The piston rod of our air slide pushes and pulls an aluminium yoke, but the yoke follows its own guide, and the two never line up perfectly. Design the link that lets them differ by 0.3 mm sideways. One per slide, 3,000 a year.

Datum is the rod's axis and the yoke's rear face. The rod is 4 mm, with a shoulder 5 mm behind that face and an M3 thread running 14.5 mm on from the shoulder. The yoke has a 4 mm web with a 5.2 mm hole. In front of the web, a recess takes an M3 washer, 7 mm across, and a lock nut.

Push is 63 N and pull 53 N at 8 bar. Retracted, the link enters an 11 mm bore, and a plate's edge passes 4.7 mm from the axis. A fitter must be able to hold it with a spanner.

If the nut clamped the yoke, the rod would be forced to follow it and wear its seal. So the link has a neck that passes through the web, and the nut clamps its washer against the neck's end. The neck is 4.6 mm across in the 5.2 mm hole, which gives 0.3 mm all round, and 4.15 mm long, which leaves 0.15 mm of end play.

Behind the web is a hexagon, 7 mm across flats and 5 mm long, which fills the space from the rod's shoulder to the yoke. It pushes on a ring of 17 mm², less than 4 MPa at 63 N. Its corners lie 4.04 mm from the axis and clear the plate by about 0.7 mm.

Stainless 303 hexagon bar brings the spanner flats, so only the neck, the end faces, the chamfers and the M3 thread right through are cut on the lathe.

The model, in build123d:

```python
"""Rod coupling. Screws on to the rod's shoulder at z = 0. The rod nut clamps its washer against the neck, not the yoke, so the rod floats sideways."""

import math
from build123d import *

FACE_BREAK = 0.15
DRILL_POINT = 118
ROD_THREAD = 3
COUPLING_AF, COUPLING_L, COUPLING_EDGE, COUPLING_NECK_D, COUPLING_END_PLAY = 7, 5, 0.55, 4.6, 0.15
YOKE_WEB = 4
COUPLING_NECK_L = YOKE_WEB + COUPLING_END_PLAY


def tan(degrees):
    return math.tan(math.radians(degrees))


def turned(profile):
    """A solid of revolution about z from its (radius, z) profile."""
    with BuildPart() as part:
        with BuildSketch(Plane.XZ):
            Polygon(*profile, align=None)
        revolve(axis=Axis.Z)
    return part.part


def hole(*steps, lead=0, point=False):
    """What a stepped hole takes away: (diameter, depth) from the mouth inward, with a lead-in and a drill point."""
    radius = steps[0][0] / 2
    profile, above = [(0, 0), (radius + lead, 0)], lead
    for k, (diameter, depth) in enumerate(steps):
        if k or lead:
            profile.append((diameter / 2, -above))
        profile.append((diameter / 2, -depth))
        above = depth
    return turned(profile + [(0, -above - point * steps[-1][0] / 2 / tan(DRILL_POINT / 2))])


def hexagon(across_flats, height, edge, both):
    corner = across_flats / math.sqrt(3) + 0.01
    with BuildPart() as prism:
        with BuildSketch():
            RegularPolygon(across_flats / 2, 6, major_radius=False)
        extrude(amount=height)
        foot = [(corner - edge, 0), (corner, edge * tan(30))] if both else [(corner, 0)]
        add(turned([(0, 0), *foot, (corner, height - edge * tan(30)), (corner - edge, height), (0, height)]), mode=Mode.INTERSECT)
    return prism.part


r, length = COUPLING_NECK_D / 2, COUPLING_L + COUPLING_NECK_L
with BuildPart() as coupling:
    add(hexagon(COUPLING_AF, COUPLING_L, COUPLING_EDGE, True))
    add(turned([(0, COUPLING_L), (r, COUPLING_L), (r, length - FACE_BREAK), (r - FACE_BREAK, length), (0, length)]))
    with Locations((0, 0, length)):
        add(hole((ROD_THREAD, length)), mode=Mode.SUBTRACT)

result = coupling.part
```
